A reducer's housing is split across its shafts; this half closes it. Datum: output axis at the joint; x rearward, y up, depth away from the joint.

- The other half has M8 threads 16 deep at (74, -82), (111, 0), (71, 85), (-66, 133), (-235, 178), (-340, 124), (-295, 15), (-191, -34) and (-87, -82).
- It carries 8 m6 dowels at (100.6, 46.9) and (-245.2, -8.1), whose distance varies by 0.1 between castings. Any cover must fit any case.
- Shafts at (0, 0), (-101.5, 36.9), (-186.1, 67.7), (-257.9, 93.9); bearings 100 x 21, 72 x 17, 52 x 15, 47 x 14 begin 66 deep, with 0.3 float.
- The output gear, radius 84, reaches 60 deep. Its shaft leaves through a 55 x 72 x 8 seal.
- Oil must wet a gear whose lowest tooth is at y = 3.
- M12 hanger bolts enter a face 100 from the joint, at (28.7, 107.2), (-24.1, 121.4), (-108.7, 144), (-161.5, 158.1).
- Nothing below y = -100.
- 60 yearly.

Locating the cover is the real problem. Two round holes would jam when the dowels' distance is off by 0.1. So the dowel near the output gets a round 8 mm hole, and the far one a slot 8.06 x 10 that points at the first. Along the slot there is 1 mm of room each way; across it the cover is still held. The flanks are kept to ±0.03, so the slot is never narrower than 8.00.

The body is sand cast in grey iron, with 9 walls, 2° of draft and a 16 rim. Three bearing pockets are blind; only the output's goes through, to a seal fitted from outside. Spot faces 2 deep seat the nine screws on the rough cast rim.

Three M12 plug holes serve the oil. The level hole's lower edge lies 19 above the output axis, so the gear dips 15. The drain is at y = -72 and the breather 76 above the oil.

The part in CadQuery (millimetres):

```python
"""Gear cover. It is built with its depth along +Z and mirrored at the end: in the finished part x runs rearward, y up, and depth along -Z."""

import math
import cadquery as cq

TREAD_D = 300
FLANGE_H = 20
RAIL = FLANGE_H  # off its track the cart stands on its flanges
AXLE_Z = RAIL + TREAD_D / 2
HOUSING_Z = RAIL + 50
CLEAR = {3: 3.4, 4: 4.5, 5: 5.5, 6: 6.6, 8: 9, 10: 11, 12: 14}  # clearance holes
PITCH = {3: 0.5, 4: 0.7, 5: 0.8, 6: 1, 8: 1.25, 10: 1.5, 12: 1.75}
OUTPUT_BEARING = (55, 100, 21)
THIRD_BEARING = (35, 72, 17)
SECOND_BEARING, INPUT_BEARING = (25, 52, 15), (20, 47, 14)  # 6205, 6204; above the oil, so sealed and greased
SHAFT_SEAL = (55, 72, 8)
LEAD = 1
SHOULDER = 0.44  # the radius of a bearing's outer shoulder, as a part of its diameter
PINION_TEETH = 18
STAGES = [(3, 54), (2, 72), (1.5, 84)]  # module and teeth of the output, third and second shaft's gear
ROW_ANGLE = 160  # the row of shafts rises 20 degrees toward the front
ROW = [sum(m * (z + PINION_TEETH) / 2 for m, z in STAGES[:k]) for k in range(4)]
ROOM, ROOM_BIG, ROOM_SMALL, CASE_WALL, CASE_FACE = 66, 90, 66, 9, 100
CASE_DRAFT, CASE_FILLET, CASE_RIM, CASE_RIM_T, CASE_BOLT_LINE = 2, 4, 23, 16, 12
BOSS_R = (64, 52, 45, 42)
POST_R = 17
PLUG_BOSS_R = 15
HANGER_TAP = 26
SEAL_SUNK, SEAL_STOP = 1, 4  # the case's seals go in from outside, so far under the face, against a shoulder so wide
SHAFT_FLOAT = 0.3
POCKET_Z = ROOM + SHAFT_FLOAT / 2  # a pocket's floor lies one bearing's width further out
DOWEL_D = 8
DOWEL_SLOT_TOL = 0.03  # each flank, either way
DOWEL_SLOT_W, DOWEL_SLOT_L = DOWEL_D + 2 * DOWEL_SLOT_TOL, 10  # in the cover, never narrower than the ISO 2338 pin's H7 hole


def polar(r, angle, at=(0, 0)):
    return at[0] + r * math.cos(math.radians(angle)), at[1] + r * math.sin(math.radians(angle))


def disc(d, z0, z1, at):
    return cq.Workplane(origin=(0, 0, z0)).pushPoints(at).circle(d / 2).extrude(z1 - z0)


def turned(section, at):
    """A closed (radius, z) section revolved about the upright axis through a point."""
    return cq.Workplane("XZ", origin=(*at, 0)).polyline(section).close().revolve(360, (0, 0), (0, 1))


def drill_depth(d, depth):
    """How deep a hole is drilled for a thread of that depth."""
    return depth + 3 * PITCH[d]


def tapped(d, depth, z):
    """The half section of a blind tapped hole down from the face at z."""
    core, floor = (d - PITCH[d]) / 2, z - drill_depth(d, depth)
    return [(0, z), (d / 2, z), (d / 2, z - depth), (core, z - depth), (core, floor), (0, floor - core * math.tan(math.radians(20)))]


SHAFTS = [polar(u, ROW_ANGLE) for u in ROW]  # output, third, second, input
BEARINGS = [OUTPUT_BEARING, THIRD_BEARING, SECOND_BEARING, INPUT_BEARING]
CASE_TAPER = math.degrees(math.asin((ROOM_BIG - ROOM_SMALL) / ROW[3]))
UPPER, LOWER = ROW_ANGLE - 90 + CASE_TAPER, ROW_ANGLE + 90 - CASE_TAPER  # the ways that the case's straight walls face


def on_wall(facing, part, out=CASE_WALL + CASE_BOLT_LINE):
    """A point beside a straight wall, that part of the way from the output end."""
    a, b = polar(ROOM_BIG + out, facing, SHAFTS[0]), polar(ROOM_SMALL + out, facing, SHAFTS[3])
    return a[0] + (b[0] - a[0]) * part, a[1] + (b[1] - a[1]) * part


CASE_SCREWS = [*(polar(ROOM_BIG + CASE_WALL + CASE_BOLT_LINE, a) for a in (-48, 0, 50)), on_wall(UPPER, 0.36), on_wall(UPPER, 1),
               polar(ROOM_SMALL + CASE_WALL + CASE_BOLT_LINE, ROW_ANGLE, SHAFTS[3]), *(on_wall(LOWER, part) for part in (1, 0.58, 0.16))]
CASE_DOWELS = [polar(ROOM_BIG + CASE_WALL + CASE_BOLT_LINE, 25), on_wall(LOWER, 0.8)]
DOWEL_SLOT_ANGLE = math.degrees(math.atan2(CASE_DOWELS[0][1] - CASE_DOWELS[1][1], CASE_DOWELS[0][0] - CASE_DOWELS[1][0]))
HANGER_BOLTS = [on_wall(UPPER, part) for part in (0, 0.2, 0.52, 0.72)]
OIL_PLUGS = [polar(72, 270), polar(60, UPPER, SHAFTS[1]), polar(72, 20)]


def case_outline(out):
    """The gear room's outline, so much larger all round."""
    big, small = ROOM_BIG + out, ROOM_SMALL + out
    return (
        cq.Workplane()
        .moveTo(*polar(big, LOWER))
        .threePointArc(polar(big, ROW_ANGLE + 180), polar(big, UPPER))
        .lineTo(*polar(small, UPPER, SHAFTS[3]))
        .threePointArc(polar(small, ROW_ANGLE, SHAFTS[3]), polar(small, LOWER, SHAFTS[3]))
        .close()
    )


def boss_outline(bosses):
    sketch = cq.Sketch()
    for at, r in bosses:
        sketch = sketch.push([at]).circle(r)
    return (
        sketch.reset()
        .clean()
        .vertices()
        .filter(lambda v: sum(abs(math.dist(v.toTuple()[:2], at) - r) < 0.01 for at, r in bosses) > 1)
        .fillet(2 * CASE_FILLET)
        .reset()
    )


GEAR_COVER_BOSSES = [*zip(SHAFTS, BOSS_R), *((at, PLUG_BOSS_R) for at in OIL_PLUGS)]


def inside_corners(body, z):
    """The edges at that height from which a wall rises."""
    solid = body.val()

    def rises(edge):
        above = edge.positionAt(0.5) + cq.Vector(0, 0, 1)
        return solid.distance(cq.Vertex.makeVertex(*above.toTuple())) < 0.1

    return body.edges().filter(lambda e: abs(e.Center().z - z) < 0.01 and rises(e))


def case_outside(bosses):
    """The outside of half of the gear case."""
    lean, floor, low = math.tan(math.radians(CASE_DRAFT)), ROOM + CASE_WALL, HOUSING_Z - AXLE_Z

    body = case_outline(CASE_WALL).extrude(floor, taper=CASE_DRAFT)
    body = body.faces(">Z").edges().fillet(2 * CASE_FILLET)
    body = body.union(case_outline(CASE_WALL + CASE_RIM).extrude(CASE_RIM_T, taper=CASE_DRAFT))
    body = inside_corners(body, CASE_RIM_T).fillet(CASE_FILLET)
    body = body.union(
        cq.Workplane(origin=(0, 0, ROOM)).placeSketch(boss_outline(bosses)).extrude(CASE_FACE - ROOM, taper=CASE_DRAFT)
    )
    body = inside_corners(body, floor).fillet(CASE_FILLET)

    ground = [(low, 0), (low + ROOM * lean, ROOM), (2 * low, ROOM), (2 * low, 0)]
    body = body.cut(cq.Workplane("YZ").polyline(ground).close().extrude(ROOM_BIG, both=True))  # keeps the housings' ground clearance

    posts = (
        cq.Workplane()
        .pushPoints([polar(-CASE_BOLT_LINE / 2, UPPER, at) for at in HANGER_BOLTS])
        .slot2D(CASE_BOLT_LINE + 2 * POST_R, 2 * POST_R, UPPER)
        .extrude(CASE_FACE, taper=CASE_DRAFT)
    )
    return body.union(posts)


def case_room():
    """The gear room in one half."""
    return case_outline(0).extrude(ROOM, taper=CASE_DRAFT).faces(">Z").edges().fillet(CASE_FILLET)


def case_pockets(through):
    """For each shaft the half section of its bearing's pocket. Those named go on through a shoulder to a seal's seat, which opens outward in the face at that z."""
    pockets = []
    for k, bearing in enumerate(BEARINGS):
        r, relief, floor = bearing[1] / 2, round(SHOULDER * bearing[1]), POCKET_Z + bearing[2]
        edge = [(r + LEAD, ROOM), (r, ROOM + LEAD), (r, floor), (relief, floor)]
        if k in through:
            (_, d, wide), face = through[k]
            way, stop = d / 2 - SEAL_STOP, face - SEAL_SUNK - wide
            pockets.append([*edge, (relief, floor + 1), (way, floor + 1), (way, stop), (d / 2, stop), (d / 2, face - LEAD), (d / 2 + LEAD, face)])
        else:
            pockets.append([*edge, (relief, floor + 2)])
    return pockets


GEAR_COVER_POCKETS = case_pockets({0: (SHAFT_SEAL, CASE_FACE)})


def hollow_case(body, pockets):
    body = body.cut(case_room())
    for at, edge in zip(SHAFTS, pockets):
        body = body.cut(turned([(0, edge[0][1]), *edge, (0, edge[-1][1])], at))
    for at in HANGER_BOLTS:
        body = body.cut(turned(tapped(12, HANGER_TAP, CASE_FACE), at))
    return body


SPOT_D, SPOT_DEPTH = 16, 2

cover = hollow_case(case_outside(GEAR_COVER_BOSSES), GEAR_COVER_POCKETS)
dowel_slot = (
    cq.Workplane()
    .pushPoints(CASE_DOWELS[1:])
    .slot2D(DOWEL_SLOT_L, DOWEL_SLOT_W, DOWEL_SLOT_ANGLE)
    .extrude(CASE_RIM_T)
)
cover = (
    cover.cut(disc(DOWEL_D, 0, CASE_RIM_T, CASE_DOWELS[:1]))
    .cut(dowel_slot)
    .cut(disc(CLEAR[8], 0, CASE_RIM_T, CASE_SCREWS))
    .cut(disc(SPOT_D, CASE_RIM_T - SPOT_DEPTH, CASE_RIM_T, CASE_SCREWS))
    .cut(disc(12, ROOM, CASE_FACE, OIL_PLUGS))
)

result = cover.mirror("XY")
```
